- A shelf stand rises behind a steel cabinet. This part joins the two on each side, so that the stand cannot rock forward.
- Datum: y from the cabinet's front face, z from the floor, and sideways from the cabinet's side face.
- Stand: two mild steel uprights, 50 mm square, at y = 690 to 740 and 865 to 915. Their outer faces lie 3 mm outside the cabinet's side.
- Cabinet: a rear post at y = 580 to 640, tapped M6 at y = 627, z = 619 and 682. Heavy washers 17 mm across go under the screw heads.
- Both frames are welded, so the holes may be up to 3 mm out in any direction. Loose packing fills the sideways gap.
- Keep clear: a removable side panel ahead of y = 580, and covers above z = 745.
- Load: 300 N on the shelf's front edge, 263 mm ahead of the front upright's middle. At 560 mm above the base, this asks 300 x 263 / 560 = 141 N, which falls on one side when the load stands at a corner.
- 120 a year, indoors.

Two welded frames have to be joined although neither is accurate. The plate becomes part of the stand, and all the adjustment is left to the screwed end.

It is a flat rectangle of S235, 308 x 180 x 5 mm. It lies on the outer faces of both uprights and is welded to them, so it also braces the pair. It ends flush with the rear upright. At the front it stops at y = 607, which is 20 mm past the screws and 27 mm short of the side panel.

The two holes are 12 mm for M6 screws, which gives 3 mm of shift each way. A 17 mm washer still covers all but a 0.5 mm sliver at full shift.

The joint holds by friction. With 70 N on each screw and a friction of 0.15, each must clamp with 70 / 0.15 = 467 N, which is little for an M6.

Laser cutting makes outline and holes in one pass. With no bends, the same plate serves left and right. It is powder coated with the welded stand.

CAD program (build123d, mm):

```python
"""Tie plate.

x = 0 is the middle of its thickness, y = 0 its front edge, 607 behind the cabinet's front face,
and z = 0 its lower edge, 553 above the floor.
"""

from build123d import *

BASE_D = 915
TIE_Y = 607
TIE_H = 180
TIE_T = 5
TIE_HOLE_Y = 20
TIE_HOLE_ZS = (66, 129)
TIE_HOLE = 12
X, Y, Z = Vector(1, 0, 0), Vector(0, 1, 0), Vector(0, 0, 1)
ADD, CUT = Mode.ADD, Mode.SUBTRACT
STANDING = (Align.CENTER, Align.CENTER, Align.MIN)


def span(width, middle=0):
    return middle - width / 2, middle + width / 2


def rod(d, length, *starts, way=Z, mode=ADD):
    with Locations(*[Plane(start, z_dir=way) for start in starts or [(0, 0, 0)]]):
        Cylinder(d / 2, length, align=STANDING, mode=mode)


def bore(d, depth, *starts, way=Z):
    rod(d, depth, *starts, way=way, mode=CUT)


def outline(corners):
    """A sketch through corners (u, v) or (u, v, radius)."""
    with BuildSketch() as sketch:
        Polygon(*[c[:2] for c in corners], align=None)
        for u, v, radius in [c for c in corners if len(c) == 3 and c[2]]:
            fillet(sketch.vertices().sort_by_distance((u, v, 0))[0], radius)
    return sketch.sketch


def rectangle(us, vs, radius=0):
    return [(us[0], vs[0], radius), (us[1], vs[0], radius), (us[1], vs[1], radius), (us[0], vs[1], radius)]


def prism(corners, axis, ends, mode=ADD):
    """An outline extruded between two places on an axis; its corners are (y, z) for x, (x, z) for y, (x, y) for z."""
    plane, way = {"x": (Plane.YZ, X), "y": (Plane.XZ, Y), "z": (Plane.XY, Z)}[axis]
    extrude(Pos(way * min(ends)) * (plane * outline(corners)), abs(ends[1] - ends[0]), dir=way, mode=mode)


with BuildPart() as plate:
    prism(rectangle((0, BASE_D - TIE_Y), (0, TIE_H), 2), "x", span(TIE_T))
    bore(TIE_HOLE, TIE_T, *[(-TIE_T / 2, TIE_HOLE_Y, z) for z in TIE_HOLE_ZS], way=X)

result = plate.part
```
